- Role: moving plate between three cranks and the lift-off tray of an orbital shaker.
- Datum: driven and idle crank pins at (0, 40) and (±70, −50); z = 0 is the plate's underside.
- Under it: a bearing housing at each pin, 38 mm across, with three M3 threads on a 32 mm circle, the first towards +y. The plate backs the 22 mm bearings. Each pin's end carries a 12 mm washer and a screw, fitted from above.
- Tray: four push-in grommets at (±110, 65) and (±110, −59), made for 12 mm holes in a 4 mm panel.
- Access: fixed screws lie below (±39, −48) and (±39, −78) when the plate is in the middle of its orbit. A key must reach them with the plate pushed 10 mm from there towards +y.
- Room: lid 6.5 mm above z = 0; side walls at x = ±146.5.
- Motion: 20 mm circle, up to 300 rpm.
- Load: 6.3 kg of tray and ware, 62 N sideways.
- 1,500 a year.

Every gram here has to be balanced, so the plate is aluminium: 0.32 kg, where steel of the same size would be 0.93 kg. The grommets settle its thickness at 4 mm, which leaves 2.5 mm under the lid. It is laser cut, then drilled in a jig so that the hole pattern repeats.

The outline is 246 × 150 mm. Its 13 mm corner radii run concentric with the grommet holes and leave 7 mm of metal round them. A 42 mm radius scallop in each end takes off another 60 g in all.

An 18 mm eye over each pin passes the washer and still backs the bearing's outer ring. The housing screws are countersunk, which keeps the 2.5 mm under the lid free. Two 10 mm holes at (±39, −58) admit the key to the rear screws; the front ones lie beyond the plate's edge.

The model, in OpenSCAD:

```openscad
// Drive plate.

$fn = 96;

M3_CLEAR = 3.4;
CSK_M3 = 6.72;  // head of ISO 10642
ORBIT_Y = 3;
THROW = 10;  // half the orbit
CRANKS = [[0, 40], [-70, -50], [70, -50]];  // the driven one first
STANDOFFS = [for (x = [-110, 110], y = [-62, 62]) [x, ORBIT_Y + y]];
PIN_HOLE = 12;
PLATE_T = 4;
PLATE_W = 246;
PLATE_D = 150;
PLATE_R = 13;
SCALLOP_R = 42;
KEY_HOLE = 10;
CUP_EYE = 18;
HOUSING_PCD = 32;
CENTRES = 103;  // stretches the 450 belt by 6%
BRACKET_SCREWS = [for (x = [-39, 39], y = [-15, 15]) [x, y]];
MOTOR_AT = CRANKS[0] - [0, CENTRES];
eps = 0.01;

function circle_of(pcd, count, start = 90) =
    [for (k = [0 : count - 1]) let (a = start + 360 * k / count) pcd / 2 * [cos(a), sin(a)]];

HOUSING_SCREWS = circle_of(HOUSING_PCD, 3);
AT_HOUSINGS = [for (c = CRANKS, s = HOUSING_SCREWS) c + s];
AT_BRACKET = [for (s = BRACKET_SCREWS) MOTOR_AT + s];

module plate_blank() {
    difference() {
        translate([0, ORBIT_Y])
            difference() {
                offset(r = PLATE_R)
                    square([PLATE_W - 2 * PLATE_R, PLATE_D - 2 * PLATE_R], center = true);
                for (x = [-PLATE_W / 2, PLATE_W / 2])
                    translate([x, 0]) circle(SCALLOP_R, $fn = 192);
            }
        for (p = CRANKS)
            translate(p) circle(d = CUP_EYE);
        for (p = STANDOFFS)
            translate(p) circle(d = PIN_HOLE);
        // with the table pushed back, a key reaches the screws that tension the belt
        for (p = AT_BRACKET)
            if (p.y > MOTOR_AT.y)
                translate(p - [0, THROW]) circle(d = KEY_HOLE);
    }
}

// countersunk hole, 90 degrees, down from z = 0
module countersunk_hole(d, head, depth) {
    rotate_extrude()
        polygon([
            [0, -depth - eps],
            [d / 2, -depth - eps],
            [d / 2, -(head - d) / 2],
            [head / 2 + eps, eps],
            [0, eps]
        ]);
}

difference() {
    linear_extrude(PLATE_T) plate_blank();
    for (p = AT_HOUSINGS)
        translate([p.x, p.y, PLATE_T])
            countersunk_hole(M3_CLEAR, CSK_M3, PLATE_T);
}
```
